- Guides and carries the right side of a slide-in cargo box under a drone. The box comes in from behind, several times a day, without grease.
- Datum: x from the craft's middle plane, y from its centre with the nose to −y, z from the ground.
- Hung from three standoffs with M4 threads at x = 85, y = −55, 55 and 106; their lower faces are at z = 180. The screws are ISO 7380 M4 x 16, with button heads 7.6 mm across and 2.2 mm high.
- The box's runner has a lip 3.1 mm thick that reaches from x = 76.1 to 80.6, its underside at z = 172.5. Fully home, its round nose ends at y = −83.6.
- The left runner's lip is 4.6 mm thick and must not enter here.
- The box's deck passes at z = 168.
- A sprung 4 mm pin on the box at (85, 161) stands up to z = 174. It must be pressed down on the way in, and lock at the end.
- Hull wall at x = 91. Load 60 N.

Dry sliding points to acetal, and one straight groove points to sawn bar with a few milling cuts. The bar is 14 x 11 mm and 269 mm long, and its underside clears the box's deck by 1 mm.

The groove is 3.5 mm high and 4.5 mm deep. It gives the lip 0.4 mm of play and keeps the 4.6 mm lip out. It is open at the rear and ends blind in front, where its round end stops the box. The floor under the lip is 3.5 mm thick, ample for 60 N spread along the runner.

At the rear the underside rises at 30° over 9.5 mm, to 5.5 mm. The pin stands 5 mm above the underside, so it meets the slope and is pushed down. It springs into a 5.5 mm hole, 7 mm deep, where 0.75 mm of play all round lets it find its place.

The three screw heads sit in 8 mm counterbores, 2.5 mm deep, and so stay clear of the box's deck.

CAD program (build123d, mm):

```python
"""Right rail. Here x = 0 is the bar's middle, 83.5 mm from the craft's middle plane, and z = 0 its underside, 169 mm above the ground; y is the craft's."""

import math
from build123d import *

M4_CLEAR = 4.5
RAIL_X = 83.5
RAIL_W = 14
RAIL_H = 11
RAIL_FRONT = -92
RAIL_REAR = 177
RAMP_L = 9.5
RAMP_ANGLE = 30
RAIL_BORE = 8
RAIL_SINK = 2.5
GROOVE_H = {"right": 3.5, "left": 5}  # unequal, so that the box goes in one way round only
GROOVE_FLOOR, GROOVE_DEPTH, GROOVE_END = 3.5, 4.5, -82
LATCH_Y = 161
LATCH_HOLE = 5.5
LATCH_DEPTH = 7
POST_X = 85
POST_Y = (-55, 55, 106)
UP = (Align.CENTER, Align.CENTER, Align.MIN)


def rounds(points, d, z0, z1, mode=Mode.ADD):
    with Locations(*[(x, y, z0) for x, y in points]):
        Cylinder(d / 2, z1 - z0, align=UP, mode=mode)


def bores(points, d, z0, z1):
    rounds(points, d, z0, z1, Mode.SUBTRACT)


def outline(points, radius=0, on=Plane.XY):
    with BuildSketch(on) as sketch:
        anticlockwise = sum(a[0] * b[1] - a[1] * b[0] for a, b in zip(points, [*points[1:], points[0]])) > 0
        Polygon(*(points if anticlockwise else points[::-1]), align=None)
        if radius:
            fillet(sketch.vertices(), radius)
    return sketch.sketch


groove = GROOVE_H["right"]

rise, holes = RAMP_L * math.tan(math.radians(RAMP_ANGLE)), POST_X - RAIL_X
with BuildPart() as rail:
    # The ramp at the rear end presses the latch pin back as the box goes home
    extrude(outline([(RAIL_FRONT, 0), (RAIL_REAR - RAMP_L, 0), (RAIL_REAR, rise), (RAIL_REAR, RAIL_H), (RAIL_FRONT, RAIL_H)], on=Plane.YZ), RAIL_W / 2, both=True)
    with BuildSketch(Plane.YZ.offset(-RAIL_W / 2)):
        SlotCenterPoint((RAIL_REAR, GROOVE_FLOOR + groove / 2), (GROOVE_END, GROOVE_FLOOR + groove / 2), groove)
    extrude(amount=GROOVE_DEPTH, mode=Mode.SUBTRACT)
    bores([(holes, LATCH_Y)], LATCH_HOLE, 0, LATCH_DEPTH)
    bores([(holes, y) for y in POST_Y], M4_CLEAR, 0, RAIL_H)
    bores([(holes, y) for y in POST_Y], RAIL_BORE, 0, RAIL_SINK)

result = rail.part
```
